Each trailer carries its serial number and ratings on a small plate, riveted to the outside of its winch cover. Please design the blank.

The cover's wall is flat galvanised sheet, 2 mm thick. Two 4 mm blind rivets with 7 mm heads sit 115 mm apart on a level line. Round them the wall is clear for 35 mm above and 100 below, and for 20 mm beyond each rivet.

There is no load beyond a pressure washer and the odd knock. The text must stay legible for the trailer's life, outdoors. 150 a year.

Legibility outdoors points to a metal that doesn't rust or need paint: 5052 aluminium, anodised 20 micrometres thick, as is usual outdoors. At 1 mm it lies flat against the wall, which backs it up, and two short rivets hold it.

The plate is 135 x 54 mm. Its ends stand 10 mm beyond the rivets, within the clear area, and leave 108 mm between the rivet heads for the text. The 4.2 mm holes give the rivets 0.2 mm of play, enough for small errors in the cover's holes.

The corners have a 4 mm radius, so they don't catch sleeves or cloths. It is laser cut, then tumbled to take the edge off before anodising. At this volume that needs no tool.

CAD program (CadQuery, mm):

```python
"""Serial plate."""

import cadquery as cq

RIVETS = (22, 137)
RIVET_HOLE = 4.2
SERIAL_T = 1

plate = (
    cq.Workplane("XY", origin=((RIVETS[0] + RIVETS[1]) / 2, 0, 0))
    .rect(RIVETS[1] - RIVETS[0] + 20, 54)
    .extrude(SERIAL_T)
    .edges("|Z")
    .fillet(4)
)
holes = (
    cq.Workplane("XY")
    .pushPoints([(at, 0) for at in RIVETS])
    .circle(RIVET_HOLE / 2)
    .extrude(SERIAL_T)
)

result = plate.cut(holes)
```
